Please design the end of a prosthetic thumb. From the end joint's axis it must reach 25 mm, where it meets the index fingertip in a pinch of up to 3 N. It should look like a thumb.

The bone behind it is 19.5 mm wide and deep at the joint, with its back 7 mm from the axis; a pad on that bone's face stops the thumb from opening too far. The joint closes by 70°. An elastic link connects the two: a 1.2 × 13 mm web through the axis, ending inside this part in a 2.9 mm bead 5.4 mm from the axis, with 3.8 mm rings 3 mm either side of the middle. It is pushed in from one side.

A 0.7 mm nylon line arrives 8 mm palm-side of the axis and ends here. It must be tied by hand, replaceable, and hold 35 N. One per hand, 40 a year.

The line's end decides the inside. A hollow, 7 × 4.5 mm, opens on the thumb's pad, with a 2.2 mm bar across it. The line comes up a 2 mm channel, goes round the bar and is knotted where fingers and tweezers reach it. At 35 N the bar, held at both ends over 4.5 mm, sees 35 × 4.5 / 8 / 1.05 = 19 MPa, which solid PLA bears.

The tip is printed standing on its wedge face at the joint, dome upward, so it needs no support. The bar then lies within the layers and is not pulled apart between them. The same face gives this part's half of the 70° closing angle.

A keyhole with ring grooves takes the link. The channel's mouth curves over a 2.5 mm radius, to spare the line. Outside, the last 15 mm are domed, the back is flat, and a nail 12 mm wide is sunk 0.4 mm into it.

The part in CadQuery (millimetres):

```python
"""Thumb tip, standing on its wedge face at z = 0, with its back toward +y. The joint's axis runs along x, at y = -0.88 and z = -0.86."""

import math
import cadquery as cq

FIT = 0.2
LEAD_IN = 0.4
LENGTH, BEND, GIRTHS = 25, -4, (19.5, 20)
SWING, FINGER_SWING = 70, 80
BACK_DEPTH, BACK_FLAT = 7, 0.04  # from a hinge to the back of its digit; the depth of the flat there, as a share of the girth
SEAM = 0.5
SEAM_LIP, JAW_TIP = 0.7, 0.4  # seams and the keyholes' jaws end blunt
WEDGE_BEHIND = 1.2  # between two segments the wedge starts behind the link, so that both jaws of the keyhole end in the face that the segment is printed on
TIP_DOME, TIP_POINT = 0.75, 0.36  # as shares of the girth: a tip's rounding, and its point's distance from the back
FULLNESS = 2.4
NAIL_FROM, NAIL_W, NAIL_SHORT, NAIL_DEPTH = 0.42, 0.6, 2, 0.4  # as shares of a tip's length and girth; from its end; depth
BEAD_D = 3
BEAD_X = 5.4
WEB_T = 1.2
LINK_FREE = 3.6
KEYHOLE_MOUTH_D = 3.6
LINK_W, RING_Z, RING_GRIP, RING_R = 13, 3, 0.8, 0.5  # two rings on each bead snap into grooves, and keep it in its keyhole
BEAD_FLANK = 25  # each bead runs out into the back of the web, so that its keyhole has a sloping roof on the printer, and no hanging lip
REACH = 16
LEVER = 8  # from the hinge to the taut tendon
CHANNEL_D, FAIRLEAD_R = 2, 2.5  # tendon channels, and the radius that the tendon runs over at each mouth
KNOT_HOLLOW, KNOT_BACK, KNOT_FLOOR, KNOT_BAR = (7, 4.5), 7, 1.4, 2.2  # in each tip the tendon is tied round a bar
TENDON_D = 0.7  # nylon fishing line, 270 N: it stretches 0.3 mm a newton, and so is the spring between servo and grip


def steps(start, end, count):
    return [start + (end - start) * k / count for k in range(count + 1)]


def evenly(points, count):
    """Points at even steps along a line of points."""
    run = [0]
    for a, b in zip(points, points[1:]):
        run.append(run[-1] + (b - a).Length)
    spots = [points[0]]
    for s in steps(0, run[-1], count)[1:-1]:
        i = sum(r <= s for r in run) - 1
        spots.append(points[i] + (points[i + 1] - points[i]) * ((s - run[i]) / (run[i + 1] - run[i])))
    return [*spots, points[-1]]


def section(x, y0, y1, height):
    """A full oval across X, y0 to y1 wide, and as high to both sides of z = 0."""
    y, half, edges = (y0 + y1) / 2, (y1 - y0) / 2, []
    for high in (height, -height):
        fine = [
            cq.Vector(
                x,
                y + half * math.copysign(abs(math.cos(t)) ** (2 / FULLNESS), math.cos(t)),
                high * round(math.sin(t), 12) ** (2 / FULLNESS),
            )
            for t in steps(0, math.pi, 120)
        ]
        points = evenly(fine, 12)
        step = math.copysign((points[1] - points[0]).Length, high)
        edges.append(
            cq.Edge.makeSpline(
                points,
                tangents=[cq.Vector(0, 0, step), cq.Vector(0, 0, -step)],
                parameters=list(range(13)),
                scale=False,
            )
        )
    return cq.Wire.assembleEdges(edges)


def row(x, girth):
    return x, -BACK_DEPTH - BACK_FLAT * girth, girth - BACK_DEPTH, girth / 2


# The skin: a loft with a dome on its end
tip = GIRTHS[1] * TIP_DOME
rows = []
for x in steps(-5, LENGTH - tip, 5):
    t = max(x - 2, 0) / (LENGTH - tip - 2)
    rows.append(row(x, GIRTHS[0] + (GIRTHS[1] - GIRTHS[0]) * t * t * (2 - t)))
x, y0, y1, height = rows[-1]
y = y0 + (y1 - y0) * TIP_POINT
for turn in (18, 36, 52, 66, 80):
    f = math.cos(math.radians(turn))
    rows.append((x + tip * math.sin(math.radians(turn)), y + (y0 - y) * f, y + (y1 - y) * f, height * f))
skin = cq.Workplane(obj=cq.Solid.makeLoft([section(*r) for r in rows]))
skin = skin.cut(cq.Workplane("XY").box(80, 10, 60).translate((0, -BACK_DEPTH - 5, 0)))  # the flat on its back

# The hinge's place, and the slope of the wedge face, which the seam lies in line with
root_turn = -BEND / 2
root = cq.Location((0, 0, 0), (0, 0, 1), root_turn)
depth = GIRTHS[0] - BACK_DEPTH
slope = math.tan(math.radians(SWING / 2)) * depth / (depth + WEDGE_BEHIND)

# All that lies beyond the hinge's face
lip = BACK_DEPTH - SEAM_LIP
seam_x = SEAM / 2 + (WEDGE_BEHIND - lip) * slope
root_gap = (
    cq.Workplane("XY")
    .polyline([
        (seam_x, -16),
        (seam_x, -lip),
        (SEAM / 2 + (22 + WEDGE_BEHIND) * slope, 22),
        (-45, 22),
        (-45, -16),
    ])
    .close()
    .extrude(16, both=True)
)

# The link's seat: open to one side with a lead-in, with a floor to stop on, grooves for the rings, and a round lip for the web to roll onto
r, half, free, a = BEAD_D / 2, WEB_T / 2, LINK_FREE / 2, math.radians(BEAD_FLANK)
lip_r = free / math.tan(math.radians(FINGER_SWING / 2)) - half
jaw_x = SEAM / 2 + (half + JAW_TIP + WEDGE_BEHIND) * slope
jaw_y = half + lip_r - math.sqrt(lip_r**2 - (free - jaw_x) ** 2)
keyhole = (
    cq.Workplane("XY", origin=(0, 0, LINK_W / 2))
    .moveTo(0, -half)
    .lineTo(BEAD_X - (r - half * math.cos(a)) / math.sin(a), -half)
    .lineTo(BEAD_X - r * math.sin(a), -r * math.cos(a))
    .threePointArc((BEAD_X + r, 0), (BEAD_X - math.sqrt(r**2 - half**2), half))
    .lineTo(free, half)
    .tangentArcPoint((jaw_x, jaw_y), relative=False)
    .lineTo(jaw_x, WEB_T + JAW_TIP)
    .lineTo(0, WEB_T + JAW_TIP)
    .close()
    .extrude(-(LINK_W / 2 + REACH))
)
for z in (RING_Z, -RING_Z):
    groove = cq.Solid.makeTorus(
        (BEAD_D + RING_GRIP) / 2 - RING_R, RING_R + FIT / 2, cq.Vector(BEAD_X, 0, z), cq.Vector(0, 0, 1)
    )
    keyhole = keyhole.union(cq.Workplane(obj=groove))
mouth_z = -LINK_W / 2 - FIT
mouth_end_z = mouth_z - LEAD_IN - (REACH - LINK_W / 2)
mouth = (
    cq.Workplane("XZ", origin=(BEAD_X, 0, 0))
    .polyline([
        (0, mouth_z),
        ((BEAD_D - FIT) / 2, mouth_z),
        (KEYHOLE_MOUTH_D / 2, mouth_z - LEAD_IN),
        (KEYHOLE_MOUTH_D / 2, mouth_end_z),
        (0, mouth_end_z),
    ])
    .close()
    .revolve(360, (0, 0), (0, 1))
)
keyhole = keyhole.union(mouth)

# The nail
nail_l = (1 - NAIL_FROM) * LENGTH - NAIL_SHORT
nail = (
    cq.Workplane("XY")
    .box(nail_l, BACK_DEPTH + 1, NAIL_W * GIRTHS[1])
    .edges("|Y")
    .fillet(0.22 * GIRTHS[1])
    .translate((NAIL_FROM * LENGTH + nail_l / 2, -(BACK_DEPTH + 1) / 2, 0))
    .cut(skin.translate((-NAIL_DEPTH / 2, NAIL_DEPTH, 0)))
)

# The knot's hollow, and the bar in it
knot = (
    cq.Workplane("XZ", origin=(LENGTH - KNOT_BACK, LEVER - KNOT_FLOOR, 0))
    .slot2D(*KNOT_HOLLOW)
    .extrude(-GIRTHS[1])
)
bar = (
    cq.Workplane("XY", origin=(LENGTH - KNOT_BACK + 0.5, LEVER + KNOT_BAR / 2, 0))
    .circle(KNOT_BAR / 2)
    .extrude((KNOT_HOLLOW[1] + 1) / 2, both=True)
)


def fairlead(radius=0, turn=0):
    """The centre of the round that the tendon runs over at the channel's mouth, or a point that far from it, turned toward the hinge."""
    y = LEVER + TENDON_D / 2 + FAIRLEAD_R
    x = (y + WEDGE_BEHIND) * slope - radius * math.sin(math.radians(turn))
    place = root * cq.Location(cq.Vector(x, y - radius * math.cos(math.radians(turn)), 0))
    return cq.Vector(*place.toTuple()[0])


# The tendon's channel: a straight bore that curves toward the grip at its mouth
bend_r = FAIRLEAD_R + CHANNEL_D / 2
first = fairlead()
second = cq.Vector(LENGTH - KNOT_BACK - KNOT_BAR, LEVER + TENDON_D / 2 + FAIRLEAD_R + 0.4, 0)
aside = (second - first).cross(cq.Vector(0, 0, 1)).normalized() * bend_r
start, end = first + aside, second + aside
before = fairlead(bend_r, SWING / 2 + 35)
path = (
    cq.Workplane("XY")
    .moveTo(end.x, end.y)
    .lineTo(start.x, start.y)
    .tangentArcPoint((before.x, before.y), relative=False)
    .wire()
)
channel = (
    cq.Workplane(cq.Plane(origin=end, xDir=(0, 0, 1), normal=start - end))
    .circle(CHANNEL_D / 2)
    .sweep(path, transition="transformed")
)

piece = (
    skin.cut(root_gap.rotate((0, 0, 0), (0, 0, 1), root_turn))
    .cut(keyhole.rotate((0, 0, 0), (0, 0, 1), root_turn))
    .cut(nail)
    .cut(knot)
    .cut(channel)
    .union(bar)
)

# The wedge face that the tip is printed on, with z into the tip
foot = root * cq.Location(cq.Plane(origin=(SEAM / 2, -WEDGE_BEHIND, 0), xDir=(0, 0, 1), normal=(1, -slope, 0)))

result = cq.Workplane(obj=piece.val().moved(foot.inverse))
```
